- Keeps the rear edge of an instrument's front cover level with the top cover behind it. The front cover goes on first, and the top cover then holds it down.
- Datum: the top cover's front edge at the seam between the two covers (y = 0, to the rear) and the instrument's middle plane (x = 0, to the right). The front cover's edge is cut aslant: it ends 1 to 2 mm before y = 0 on the inside, and about 5 mm before it on the outside.
- Both covers are 4 mm thick and share one domed surface of 2400 mm radius.
- Room underneath: the skin turns down to the left at about x = 6. A frame's bonded lip begins at x = 90. A rail under the top cover begins at y = 14.
- The top cover is lowered from above and lifts off again for service.
- The load is a hand leaning on the seam.
- 120 a year.

A tongue does half of this without a screw. It is bonded under the front cover and reaches under the top cover, whose edge then keeps it from rising.

By itself it carries nothing of a hand that leans on the front cover's own edge: that edge sinks, and takes the tongue along, away from the top cover. So two countersunk screws M3 x 12 tie the tongue to the top cover. They pass through two holes of 3.4 mm in the tongue, at x = 35 and 69, y = 6, into M3 nuts bonded underneath, and come out before that cover is lifted. The top cover's designer is asked for two holes of 3.4 mm at the same places, square to the surface and countersunk to 6.7 mm.

It is 68 mm wide, from x = 18 to 86, and so stays clear of the turned-down skin and of the frame's lip. It runs 28 mm forward of the seam, which gives about 18 cm² of bonded face up to the front cover's edge, and 12 mm behind it, which stops 2 mm short of the rail.

Both faces follow the dome. The upper one lies 4.2 mm under the outer surface: 0.2 mm below the covers' inside, for the adhesive in front and free play behind, so the top cover settles without being pushed up. Tightened, the screws close that play, which leaves the two edges at most 0.2 mm out of level. The tongue is 3.8 mm thick, and its corners are rounded by 4 mm.

Sintered PA12 gives the domed faces without a tool. The piece is hidden and stays as it comes from the powder.

CAD program (FreeCAD, mm):

```python
"""Hump ledge, drawn where it sits in the instrument: the seam (the brief's y = 0) is at y = -84 here, and z counts up from the floor."""

import math
import FreeCAD as App
import Part
from FreeCAD import Vector

BOND = 0.1  # half the glue line under the front cover

WALL = 4
HEIGHT = 700
CROWN_R, CROWN_X, CROWN_Y, CROWN_Z = 2400, -90, -50, 702  # the domed top
SHOULDER_Z = 650
HUMP_Y = -84
LIP_T = 8
SCREW_HOLE, SCREWS_AT = 3.4, [(35, HUMP_Y + 6), (69, HUMP_Y + 6)]  # M3, through the top cover into nuts bonded underneath


def oblong(x0, x1, y0, y1, r, z0, z1):
    box = Part.makeBox(x1 - x0, y1 - y0, z1 - z0, Vector(x0, y0, z0))
    return box.makeFillet(r, [e for e in box.Edges if e.BoundBox.ZLength > (z1 - z0) / 2])


def dome(w):
    """The domed top, w under the surface."""
    return Part.makeSphere(CROWN_R - w, Vector(CROWN_X, CROWN_Y, CROWN_Z - CROWN_R))


def crown_z(x, y):
    return CROWN_Z - CROWN_R + math.sqrt(CROWN_R**2 - (x - CROWN_X) ** 2 - (y - CROWN_Y) ** 2)


ledge = oblong(18, 86, HUMP_Y - 28, HUMP_Y + 12, 4, SHOULDER_Z, HEIGHT)
ledge = ledge.common(dome(WALL + 2 * BOND))
ledge = ledge.cut(dome(LIP_T))
for x, y in SCREWS_AT:  # square to the dome, so that heads and nuts lie flat
    top = Vector(x, y, crown_z(x, y))
    axis = (top - Vector(CROWN_X, CROWN_Y, CROWN_Z - CROWN_R)).normalize()
    ledge = ledge.cut(Part.makeCylinder(SCREW_HOLE / 2, 30, top - axis * 15, axis))

result = ledge
Part.show(result)
```
